In a solar toy's reduction gearing, this gear takes the drive from one shaft and hands it back to the same shaft at lower speed. It runs loose on a 2 mm steel shaft, at about 960 rpm, and carries about 0.4 mN m at stall. The other shaft is parallel, 8.2 mm away. Along the shaft, measured from the body's middle plane, the driving 9-tooth pinion spans -3.25 to 0.05 mm and the driven 30-tooth wheel 1.75 to 2.7 mm. Both have module 0.4 and 20 degree teeth, with profile shifts of +0.3 and -0.3. A bearing boss at -4.5 and another gear at 3.4 limit its length. A crown gear on the other shaft, 6.15 mm in radius, reaches up to -2.3 and mustn't be touched, with 0.5 mm allowed for float and rock. There is no lubrication, and 100,000 are needed yearly.

Centres of 8.2 mm at module 0.4 make 41 teeth a pair. That fixes a 32-tooth wheel against the 9-tooth pinion, and an 11-tooth pinion against the 30-tooth wheel. The profile shifts are opposite to the mates', so the centres stay true.

Acetal runs dry on steel and moulds to fine teeth, so wheel, pinion and hub are one moulding. The wheel is 1 mm wide, from -1.55 to -0.55, which leaves 0.75 mm to the crown gear. Its teeth have an addendum of 1.2 modules, to keep contact when the play is taken up.

A hub behind the wheel lengthens the 2.1 mm bore to 7.6 mm. With 0.1 mm of play, the rim then rocks by 0.1 / 7.6 x 6.76 = 0.09 mm. The hub also runs against the bearing boss. Without it the gear could slide back along the shaft into the crown gear. The whole gear floats 0.3 mm endwise.

The part in CadQuery (millimetres):

```python
"""Second gear."""

import math
import cadquery as cq

DRAFT = 1
MODULE = 0.4
BACKLASH = 0.04  # off each gear's teeth
WHEEL_TEETH = 32
SECOND_PINION_TEETH = 11
SHIFT = 0.3
PINION_DEPTH, WHEEL_DEPTH = (0.9, 1.4), (1.2, 1.25)
SHAFT_D = 2
SHAFT_PLAY = 0.1
SECOND_Z = (-4.35, -1.55, -0.55, 3.25)  # hub, wheel, pinion, end


def cone(d, z0, z1, draft=DRAFT):
    """A drafted round, d across at z0, that narrows toward z1."""
    r = d / 2
    tip = r - abs(z1 - z0) * math.tan(math.radians(draft))
    return (
        cq.Workplane("XZ")
        .polyline([(0, z0), (r, z0), (tip, z1), (0, z1)])
        .close()
        .revolve(360, (0, 0, 0), (0, 1, 0))
    )


def spur(teeth, shift, z0, z1, gap_first=False):
    """Involute teeth of 20 degrees, stubbed on the pinions; a tooth, or else a gap, lies on +x."""
    pressure, pitch = math.radians(20), MODULE * teeth / 2
    addendum, dedendum = PINION_DEPTH if shift > 0 else WHEEL_DEPTH
    base = pitch * math.cos(pressure)
    root = pitch - MODULE * (dedendum - shift)
    crest = pitch + MODULE * (addendum + shift)
    thickness = MODULE * (math.pi / 2 + 2 * shift * math.tan(pressure)) - BACKLASH

    def involute(r):
        return math.sqrt(max((r / base) ** 2 - 1, 0)) - math.acos(min(base / r, 1))

    def half(r):
        return thickness / 2 / pitch + involute(pitch) - involute(r)

    def at(r, angle):
        return (r * math.cos(angle), r * math.sin(angle))

    start = max(base, root)
    radii = (start, start + 0.45 * (crest - start), crest)
    step = 2 * math.pi / teeth
    outline = cq.Workplane("XY", origin=(0, 0, z0))
    for k in range(teeth):
        middle = step * (k + gap_first / 2)
        up, down = ([at(r, middle + way * half(r)) for r in radii] for way in (-1, 1))
        before, after = (at(root, middle + way * half(start)) for way in (-1, 1))
        outline = outline.lineTo(*before) if k else outline.moveTo(*before)
        outline = (
            outline.lineTo(*up[0])
            .threePointArc(up[1], up[2])
            .lineTo(*down[2])
            .threePointArc(down[1], down[0])
            .lineTo(*after)
        )
    return outline.close().extrude(z1 - z0)


def gear_bore(gear, d, z, lead=0.15):
    """Its lead-in is at z, where the shaft comes in."""
    return gear.copyWorkplane(cq.Workplane("XY", origin=(0, 0, z))).cskHole(d, d + 2 * lead, 90)


hub, back, front, end = SECOND_Z
gear = (
    spur(WHEEL_TEETH, -SHIFT, back, front, True)
    .union(spur(SECOND_PINION_TEETH, SHIFT, front, end))
    .union(cone(SHAFT_D + 1.7, back, hub))
)

result = gear_bore(gear, SHAFT_D + SHAFT_PLAY, end)
```
